- Top member of a tall cabinet door. The same part must suit a left-hand and a right-hand door.
- The door's frame is 388 mm wide and 754 mm high. Its stiles are 16 mm square tube with ends cut at 45 degrees.
- A woven cover is drawn over the frame's front and outer edges and laced behind, so outer corners must not cut it.
- A rubber bumper 10 mm across meets the rear face at the free corner, centred 8 mm from the top and side edges. That face lies 16 mm behind the front.
- Leaning on the open door puts 50 N downward on its free edge. Three such rails share it.
- Rain, sun and frost.
- 20,000 a year, two per cabinet.

To meet the stiles and the bumper flush, the rail is 16 x 16 x 1 mm S235 tube, 388 mm long over its outer face. Both ends are sawn at 45 degrees, so the welded corners have no open ends. The bumper lands on the seam itself, so the weld must be ground flush on the rear face there before the door is coated. The tube's 1.5 mm corner radius is kind to the weave along the rail, but not at the door's corners: there the mitred ends, as sawn, would meet in a sharp square edge with no radius, which could cut it. After welding, each of these edges is therefore ground to the same 1.5 mm radius, before the door is coated. That leaves 0.8 mm of steel at the corner. Half of each radius falls on the stile, and its designer is asked to draw the same 1.5 mm there. The model below shows the rail after both grinding steps, with no weld bead: it is sawn at 388 mm, and its rounded tips bring it to 387.1 mm.

It has no holes and both ends are alike, so one part fits either hand of door and no water enters through it.

The three rails keep the door from sagging out of square. Each carries 17 N of shear, which bends it at the corners by 17 x 186 = 3.2 N·m, or about 12 MPa. It is powder coated with the door.

The part in CadQuery (millimetres):

```python
"""Door top rail."""

import cadquery as cq

SMALL = 16
WALL, CORNER = 1, 1.5  # the tube's wall and outside corner radius
DOOR_W = 388


def tube(size, length):
    """Square tube along x, with +y inside a mitred frame."""
    blank = length + 2 * size
    bore = size - 2 * WALL
    bar = cq.Workplane("XY").box(blank, size, size).edges("|X").fillet(CORNER)
    bar = bar.cut(
        cq.Workplane("XY").box(blank, bore, bore).edges("|X").fillet(CORNER - WALL)
    )

    # 45 degree mitres, the long side at -y
    middle = (length - size) / 2
    mitred = (
        cq.Workplane("XY")
        .polyline([
            (-middle - size, -size),
            (middle + size, -size),
            (middle - size, size),
            (-middle + size, size),
        ])
        .close()
        .extrude(size, both=True)
    )
    # the door's outer corners, ground round after welding
    outline = (
        cq.Workplane("XY")
        .center(0, (length - size) / 2)
        .box(length, length, 2 * size)
        .edges("|Z")
        .fillet(CORNER)
    )
    return bar.intersect(mitred).intersect(outline)


result = tube(SMALL, DOOR_W)
```
